I need the sprung cross-member of a drone's skid gear. Two carry the aircraft, 15.8 kg, so 120 a year.

Datum: middle of its top face, x across, y aft, z up. A flat seat above, 44 mm across and 26 mm along, has M5 threads at x ±14, y ±7. The runners' axes lie at x ±213, z -188. Each runner's collar is 20 mm in diameter and has a flat lug 24 mm wide, lying along the inner face of a leg that comes down at 67° from level with its mid-plane through the runner's axis. Its M4 countersunk screws sit 18 and 30 mm from that axis.

A landing at 1.5 m/s puts 4.4 J into each leg, which must spring back. At launch a carriage pushes the rear edge near x ±45 with 316 N a side. Its keepers need a hold 6 mm wide and at least 5 mm proud on the front edge, near x ±87. Under a parachute the legs may fold. Outdoor use on grass.

This is a leaf spring first. Each leg must store 4.4 J, and I estimate its stiffness at 9 N/mm, so it sees about 285 N and moves 31 mm. From the seat's edge to the runner is 191 mm. With a section of 35 x 5 mm the stress is 285 x 191/146 = 373 MPa. 6061-T6 yields near 276 MPa and would stay bent; 7075-T6 yields near 500 MPa. The seat's screws must stay tight, because their holes leave only 24 mm of width between them and the edges.

The bending moment falls toward the foot, so the strip tapers from 35 mm to the lug's 24 mm. Its outline is milled from flat sheet, lugs included, because a laser leaves fine cracks along the edge of 7075, and each landing would open them. The edges are drawn sharp, and must be broken by 0.3 mm. The lugs' roots lie where the strip sees about 260 MPa, and a sharp corner would multiply that and start a crack, so each root has a radius of 1 mm. The lugs stand 6.2 mm proud, so beyond the radius the keepers still have their 5 mm. Then the strip is bent: a short knee of 20°, pressed at 40 mm inside radius, and a long arc of 47°, rolled at 260 mm. Together they give the 67°. The foot holes are drilled after rolling.

The launch push acts on the strip's edge, where it is 35 mm deep, and hardly loads it.

CAD program (CadQuery, mm):

```python
"""Bow."""

import math
import cadquery as cq

BOW_TOP = 198
BOW_T = 5
BOW_W = (35, 24)
BOW_FLAT, BOW_KNEE, BOW_STRAIGHT, BOW_ARC = 24, (40, 20), 8, (260, 47)  # inside radius and angle of each bend
BOW_LUG, BOW_LUG_ANGLE = (6, 5), 10  # on the front edge, so far round the long arc
BOW_LUG_ROOT = 1  # radius where a lug meets the strip's edge
BOW_SCREWS = (14, 7)
COLLAR_D = 20
COLLAR_SCREWS = (18, 30)
SKID_Z = COLLAR_D / 2
CLEAR = {2: 2.4, 3: 3.4, 4: 4.5, 5: 5.5, 6: 6.6}  # clearance holes
SUNK_D = {4: 8.96, 5: 11.2}  # heads of ISO 10642


def cos(angle):
    return math.cos(math.radians(angle))


def sin(angle):
    return math.sin(math.radians(angle))


def steps(a, b, step):
    count = max(round((b - a) / step), 3)
    return [a + (b - a) * k / count for k in range(count + 1)]


BOW_FOOT_ANGLE = BOW_KNEE[1] + BOW_ARC[1]


def bow_stations():
    """Along the middle of a leg: x, z, slope and width, from the knee's start to the end of the long arc."""
    x, z, slope, rows = BOW_FLAT, -BOW_T / 2, 0, []
    for (radius, angle), widths, straight in ((BOW_KNEE, BOW_W[:1] * 2, BOW_STRAIGHT), (BOW_ARC, BOW_W, 0)):
        r = radius + BOW_T / 2
        rows.append([(x + r * (sin(a) - sin(slope)), z + r * (cos(a) - cos(slope)), a, widths[0] + (widths[1] - widths[0]) * (a - slope) / angle)
                     for a in steps(slope, slope + angle, 6)])
        x, z, slope, _ = rows[-1][-1]
        x, z = x + straight * cos(slope), z - straight * sin(slope)
    return rows


BOW_REACH = (BOW_TOP + bow_stations()[1][-1][1] - SKID_Z) / sin(BOW_FOOT_ANGLE)  # from the arc's end to the runner's axis
BOW_FOOT = BOW_REACH - COLLAR_D / 2 - 0.5


def strip_plane(x, z, slope):
    """In the middle of the strip: x runs down the leg, z out of its upper face."""
    return cq.Plane((x, 0, z), (cos(slope), 0, -sin(slope)), (sin(slope), 0, cos(slope)))


def bow_lug():
    """x runs down the leg, y aft; its roots are rounded into the strip's tapered edge."""
    top, foot = BOW_W
    edge = 0.01 - (top + (foot - top) * BOW_LUG_ANGLE / BOW_ARC[1]) / 2  # a hair inside the strip
    taper = (top - foot) / 2 / (math.radians(BOW_ARC[1]) * (BOW_ARC[0] + BOW_T / 2))
    a, b = BOW_LUG[0] / 2, BOW_LUG[0] / 2 + BOW_LUG_ROOT + 0.1
    tip, heel = -top / 2 - BOW_LUG[1], 3 - top / 2
    thickness = BOW_T - 0.1
    return (
        cq.Workplane("XY", origin=(0, 0, -thickness / 2))
        .polyline([(-a, tip), (a, tip), (a, edge + a * taper), (b, edge + b * taper), (b, heel),
                   (-b, heel), (-b, edge - b * taper), (-a, edge - a * taper)])
        .close()
        .extrude(thickness)
        .edges("|Z")
        .filter(lambda e: abs(e.Center().x) < a + 0.1 and e.Center().y > tip + 1)
        .fillet(BOW_LUG_ROOT)
    )


def make_bow():
    """Its origin is the middle of its top."""
    knee, arc = bow_stations()
    leg = cq.Workplane("XY", origin=(0, 0, -BOW_T)).box(BOW_FLAT, BOW_W[0], BOW_T, centered=(False, True, False))
    for bend, straight in ((knee, BOW_STRAIGHT), (arc, BOW_FOOT)):
        sections = [
            cq.Workplane(cq.Plane((x, 0, z), (0, 1, 0), (cos(slope), 0, -sin(slope)))).rect(width, BOW_T).val()
            for x, z, slope, width in bend
        ]
        leg = leg.union(cq.Workplane(obj=cq.Solid.makeLoft(sections)))
        x, z, slope, width = bend[-1]
        leg = leg.union(
            cq.Workplane(strip_plane(x, z, slope)).box(straight, width, BOW_T, centered=(False, True, True))
        )

    x, z, slope, _ = arc[-1]
    leg = (
        leg.copyWorkplane(cq.Workplane(strip_plane(x, z, slope)).workplane(offset=BOW_T / 2))
        .pushPoints([(BOW_REACH - s, 0) for s in COLLAR_SCREWS])
        .cskHole(CLEAR[4], SUNK_D[4], 90, depth=BOW_T)
    )

    x, z, slope, _ = arc[0]
    r = BOW_ARC[0] + BOW_T / 2
    a = slope + BOW_LUG_ANGLE
    lug_plane = strip_plane(x + r * (sin(a) - sin(slope)), z + r * (cos(a) - cos(slope)), a)
    leg = leg.union(cq.Workplane(obj=bow_lug().val().moved(cq.Location(lug_plane))))

    return (
        leg.mirror("YZ", union=True)
        .copyWorkplane(cq.Workplane("XY"))
        .rarray(2 * BOW_SCREWS[0], 2 * BOW_SCREWS[1], 2, 2)
        .hole(CLEAR[5], BOW_T)
    )


result = make_bow()
```
